An arm holds one motor of a quadcopter. Two flat plates clamp its root from above and below. Origin is the motor axis; the arm runs toward −x; mm.

- Motor on top: four M4 screws on a 30 mm circle, fitted from below.
- Root screws, M3: (−232.0, 6.4) and (−235.4, −8.0).
- A third M3 screw at (−255.6, 20.5) is shared with the neighbouring arm. The two arms meet in a vertical plane through it, at 48.5° to this arm.
- Braces bolt on below with M3 screws at x = −93.5 and −102.5, y = ±12.5.
- A foam foot is stuck underneath, from x = −23 to −61.
- Loads at the motor: 45 N up, with at most 6 mm rise; a 100 N knock without permanent bend.
- Mass at most 80 g, thickness at most 10 mm.
- Damp, gritty ground.
- 4,000 a year of this hand.

Stiffness at 80 g settles the material. A solid 18 x 8 mm bar of phenolic laminate would rise about 30 mm. Aluminium is stiff enough, but its shank alone would weigh 83 g if solid.

So 8 mm 7075-T6 plate is hollowed from below, leaving a 1 mm skin. The side walls grow from 1.3 to 5.4 mm toward the root, following the moment. The rise is then about 5.3 mm. Stress at the root end of the channel is about 80 MPa at 45 N and 180 MPa at 100 N, well under yield.

Five diagonal ribs stiffen the thin end against twist and give the foot something to stick to. The motor sits on a 2.5 mm floor with a rib and collars round it. Lugs widen the arm to 33 mm for the brace screws. The heel stops 0.15 mm short of the meeting plane.

Hollows and outline are cut in one set-up, and the hollows' corners have 2.5 mm radii for the cutter. Tumbling takes off the burrs, and anodising guards against damp.

The model, in build123d:

```python
"""Arm. The rear right and front left arm."""

import math
from build123d import *

ARM_T = 8
M3_HOLE = 3.2
DIAGONAL, TRACK = 570, 410
MOTOR = (TRACK / 2, math.sqrt(DIAGONAL ** 2 - TRACK ** 2) / 2)
MID_POST = (27, 49)
ROOT_BOLT = (34, 36)
HEEL_BOLT = (0, 44)  # where two roots meet
ARM_W, ARM_ANGLE = 18, 41.5
MOTOR_CIRCLE, MOTOR_HOLE, MOTOR_BORE = 30, 4.5, 13  # 4 x M4 seat of 42 and 43 mm outrunners; the holes take a 21 mm square too
MOTOR_PAD = [(33.5, 0, 5.5), (23, 10.5, 30), (9, 18, 6), (-1, 14, 1.8), (-4.5, 17.6, 6), (-13.5, 17.6, 10), (-21, ARM_W / 2, 4)]
GUARD_WINDOW = ((14.5, 0), 3.5, (20, 0), 2)  # centre and radius of each end
LUG_AT, LUG_W, LUG_FOOT, LUG_CREST, LUG_R = -98, 33, 29, 15, 4
LUG_PITCH, LUG_SPAN = 9, 25
ROOT_AT_POST, ROOT_AT_BOLT, ROOT_R = [(6, ARM_W / 2), (1, 12), (-4, 12)], [(2, -12.5), (7, -ARM_W / 2)], 3
HEEL_FRONT, HEEL_BACK, HEEL_W, HEEL_R, HEEL_PLAY = 26, 50, 29, 1, 0.15  # the butt of two roots on the centre line
ARM_SKIN, RIB_T, HOLLOW_R = 1, 1.2, 2.5
DISH_FLOOR, DISH_L = 2.5, 46.5  # the tip of the guard stays solid
CHANNEL_FROM, CHANNEL_TO, CHANNEL_WALLS = -22, -228, (1.3, 5.4)
RIB_PITCH, RIBS = 14, 5  # diagonals keep the thin end from twisting, and carry the landing pad
HEEL_POCKET = [(1.8, 27.8), (27.5, 27.8), (29, 37), (21, 44.5), (5.5, 47), (5.5, 41), (1.8, 38)]  # in the frame's plan


def outline(corners, plane=Plane.XY):
    """A face through corners (x, y) or (x, y, radius)."""
    with BuildSketch(plane) as sketch:
        Polygon(*[c[:2] for c in corners], align=None)
        for x, y, *radius in corners:
            if radius and radius[0]:
                fillet(sketch.vertices().sort_by_distance((x, y, 0))[0], radius[0])
    return sketch.sketch


def teardrop(big, big_r, small, small_r):
    """A window between two round ends."""
    a, b = Vector(big), Vector(small)
    way = (b - a).normalized()
    turn = math.degrees(math.acos((big_r - small_r) / (b - a).length))
    left, right = way.rotate(Axis.Z, turn), way.rotate(Axis.Z, -turn)
    with BuildSketch() as sketch:
        with BuildLine():
            ThreePointArc(a + left * big_r, a - way * big_r, a + right * big_r)
            Line(a + right * big_r, b + right * small_r)
            ThreePointArc(b + right * small_r, b + way * small_r, b + left * small_r)
            Line(b + left * small_r, a + left * big_r)
        make_face()
    return sketch.sketch


def on_arm(x, y):
    """A place of the frame's plan, as the rear right arm has it."""
    v = (Vector(x, y) - Vector(MOTOR)).rotate(Axis.Z, -ARM_ANGLE)
    return v.X, v.Y


def lug_holes(side):
    """The two screws of a lug: side 1 takes an end brace, side -1 a side brace."""
    return [(LUG_AT + way * LUG_PITCH / 2, side * LUG_SPAN / 2) for way in (-1, 1)]


def cutter_room(face):
    """What a round cutter clears of a face."""
    with BuildSketch() as room:
        add(face)
        offset(amount=-HOLLOW_R)
        offset(amount=HOLLOW_R)
    return room.sketch


def motor_dish():
    """The two halves of the dish: a rim, collars round the bore and the window, and a rib on the axis stay."""
    big, big_r, small, small_r = GUARD_WINDOW
    flank = MOTOR_PAD + [(CHANNEL_FROM - HOLLOW_R, ARM_W / 2, 0)]
    with BuildSketch() as half:
        add(outline(flank + [(x, -y, r) for x, y, r in reversed(flank) if y]))
        offset(amount=-RIB_T)
        with Locations((CHANNEL_FROM + RIB_T / 2, RIB_T / 2)):
            Rectangle(DISH_L, ARM_W, align=(Align.MIN, Align.MIN), mode=Mode.INTERSECT)
        Circle(MOTOR_BORE / 2 + RIB_T, mode=Mode.SUBTRACT)
        add(teardrop(big, big_r + RIB_T, small, small_r + RIB_T), mode=Mode.SUBTRACT)
    room = cutter_room(half.sketch)
    return [room, mirror(room, Plane.XZ)]


def channel_bays():
    """The bays between the diagonal ribs, and the long one that runs on to the root."""
    thin, thick = CHANNEL_WALLS
    node = lambda x, side: (x, side * (ARM_W / 2 + RIB_T / 2 - thin - (thick - thin) * (x - CHANNEL_FROM) / (CHANNEL_TO - CHANNEL_FROM)))
    last = (-1) ** RIBS
    zigzag = [node(CHANNEL_FROM, -1), *[node(CHANNEL_FROM - k * RIB_PITCH, (-1) ** k) for k in range(RIBS + 1)]]
    bays = []
    for corners in [*zip(zigzag, zigzag[1:], zigzag[2:]), [*zigzag[-2:], node(CHANNEL_TO, last), node(CHANNEL_TO, -last)]]:
        with BuildSketch() as bay:
            add(outline(corners))
            offset(amount=-RIB_T / 2)
        bays.append(cutter_room(bay.sketch))
    return bays


edge = ARM_W / 2
lug = [(LUG_AT + LUG_FOOT / 2, edge, LUG_R), (LUG_AT + LUG_CREST / 2, LUG_W / 2, LUG_R),
       (LUG_AT - LUG_CREST / 2, LUG_W / 2, LUG_R), (LUG_AT - LUG_FOOT / 2, edge, LUG_R)]
flank = MOTOR_PAD + lug
post, bolt = on_arm(*MID_POST), on_arm(*ROOT_BOLT)
heel = [*[(post[0] + ahead, y, ROOT_R) for ahead, y in ROOT_AT_POST],
        (*on_arm(HEEL_PLAY, HEEL_BACK), HEEL_R), (*on_arm(HEEL_PLAY, HEEL_FRONT), HEEL_R), (*on_arm(HEEL_W, HEEL_FRONT), ROOT_R),
        *[(bolt[0] + ahead, y, ROOT_R) for ahead, y in ROOT_AT_BOLT]]
dish, pockets = motor_dish(), [*channel_bays(), outline([(*on_arm(x, y), HOLLOW_R) for x, y in HEEL_POCKET])]
with BuildPart() as arm:
    extrude(outline(flank + heel + [(x, -y, r) for x, y, r in reversed(flank) if y]), ARM_T, dir=(0, 0, 1))
    extrude(teardrop(*GUARD_WINDOW), ARM_T, dir=(0, 0, 1), mode=Mode.SUBTRACT)
    Hole(MOTOR_BORE / 2)
    with PolarLocations(MOTOR_CIRCLE / 2, 4, 45):
        Hole(MOTOR_HOLE / 2)
    with Locations(*lug_holes(1), *lug_holes(-1), post, bolt, on_arm(*HEEL_BOLT)):
        Hole(M3_HOLE / 2)
    for hollow in dish:
        extrude(hollow, ARM_T - DISH_FLOOR, dir=(0, 0, 1), mode=Mode.SUBTRACT)
    for hollow in pockets:
        extrude(hollow, ARM_T - ARM_SKIN, dir=(0, 0, 1), mode=Mode.SUBTRACT)

result = arm.part
```
